Background: the last holding point in a breaker's trip train is a small tongue in a plastic bar. When the bar turns, the tongue slips off the latch.

Requirements:
- The working end stands 9.4 mm from the bar's axis and props a hardened latch 2 mm thick.
- The two overlap by 0.8 mm. This sets the trip point, so the end's position must be exact and must not wear.
- Load: about 100 N along the tongue, toward the axis.
- The bar is moulded round the tongue. Its plastic reaches 3 mm either side of the axis and is 27 mm long there.
- The tongue must not shift in the plastic, in or out.
- Friction at the end must stay low and steady.
- 200,000 a year.

Wear on a 0.8 mm overlap would move the trip point, so the tongue is blanked from 16MnCr5, case hardened, and then ground on its end. Grinding last sets the overall length of 10.4 mm after the heat treatment has done its distorting, and leaves a smooth face for steady friction. The mould must then locate the tongue by this ground end, which sets the 9.4 mm from the bar's axis.

It is 1 mm thick and 6 mm wide. The latch touches it on about 2 x 0.8 mm, so 100 N gives some 60 MPa, low for a hardened face.

The buried end widens to an 8 mm head, 1 mm behind the axis. Its back edge spreads the 100 N over 8 mm² of plastic, about 12 MPa, with 2 mm of plastic behind it. The head's shoulders stop the tongue from being drawn out. Corners are rounded by 0.3 to 0.5 mm, which spares the plastic sharp notches.

The model, in FreeCAD:

```python
"""Catch."""

import FreeCAD as App
import Part
from FreeCAD import Vector

CATCH_T, CATCH_W, CATCH_FROM, CATCH_TO = 1, 8, -1, 9.4


def mirrored(half):
    """The corners of a symmetric outline from those of its right half."""
    return half + [(-x, y, r) for x, y, r in reversed(half)]


def plate(corners, t):
    """An outline with rounded corners, t thick about the XY plane."""
    points = [Vector(x, y, -t / 2) for x, y, r in corners]
    outline = Part.makePolygon(points + points[:1])
    solid = Part.Face(outline).extrude(Vector(0, 0, t))
    for x, y, r in corners:
        if r:
            edges = [e for e in solid.Edges if e.CenterOfMass.distanceToPoint(Vector(x, y, 0)) < 1e-4]
            solid = solid.makeFillet(r, edges)
    return solid


CATCH = mirrored([(CATCH_W / 2, CATCH_FROM, 0.3), (CATCH_W / 2, 0.5, 0.3), (CATCH_W / 2 - 1, 1, 0.5), (CATCH_W / 2 - 1, CATCH_TO, 0.5)])

result = plate(CATCH, CATCH_T)
Part.show(result)
```
